- This part runs along the front or rear edge of a shelf in a cleanroom rack and carries half the shelf's load.
- It spans between two posts whose facing sides are 1,150 mm apart and 25 mm wide. Each post has a 5 mm purge gas hole on its centreline, 12.5 mm below shelf level. The posts are 304 tube, 25 × 25 × 1.5, and the next shelf's rails are welded to them 300 mm higher or lower.
- Four cross flats, 3 mm thick, meet its inner side at 50, 400, 750 and 1,100 mm from the left post. Their ends occupy 12.5 to 22.5 mm below shelf level.
- Load: 250 N, spread along the length. Sag at most 2 mm.
- Boxes slide out across it, so nothing may stand above shelf level. Boxes on the shelf below limit its depth to 35 mm.
- It is wiped with isopropanol and must hold no liquid.
- 1,600 a year.

The posts and the cross flats decide the section, and sag checks it. A 304 tube, 25 × 25 × 1.5, has a second moment of about 12,500 mm⁴. With pinned ends it would sag 5 × 250 × 1,150³ / (384 × 193,000 × 12,500) = 2.05 mm, just over the limit.

But its ends are welded to posts of the same tube. Even a single 300 mm length of post, taken as pinned at the next shelf, resists turning with 3EI/300, against 2EI/1,150 for the rail's own end. The ends therefore take (3/300) / (3/300 + 2/1,150) = 85% of the moment of fully fixed ends. Full fixing would remove four fifths of the sag, so 2.05 × (1 − 0.8 × 0.85) = 0.66 mm remains, and the tube passes.

A 20 mm tube of the same wall would pass on sag too, at about 1.1 mm. But the flats' ends reach 22.5 mm below shelf level and would hang 2.5 mm below it.

The tube matches the post's width, so the outer faces finish flush and wipe down in one stroke. Its flat top lies at shelf level, and its 25 mm depth stays within the room above the boxes below.

A channel would be easier to weld inside but would collect liquid. The closed tube doesn't, once its ends are welded to the posts.

Both ends are sawn square at 1,150 mm. The open bore meets the posts' gas holes, so the rail itself needs no drilling.

The model, in FreeCAD:

```python
"""Long rail."""

import FreeCAD as App
import Part
from FreeCAD import Vector

LENGTH = 1200
TUBE, TUBE_WALL, TUBE_R = 25, 1.5, 2
SPAN_X = LENGTH - 2 * TUBE
length = SPAN_X


def rounded_bar(size, radius):
    """Square bar along z, centred on the axis, with rounded long edges."""
    bar = Part.makeBox(size, size, length, Vector(-size / 2, -size / 2, 0))
    long_edges = [e for e in bar.Edges if e.BoundBox.ZLength > length / 2]
    return bar.makeFillet(radius, long_edges)


outer = rounded_bar(TUBE, TUBE_R)
inner = rounded_bar(TUBE - 2 * TUBE_WALL, TUBE_R - TUBE_WALL)

result = outer.cut(inner)
Part.show(result)
```
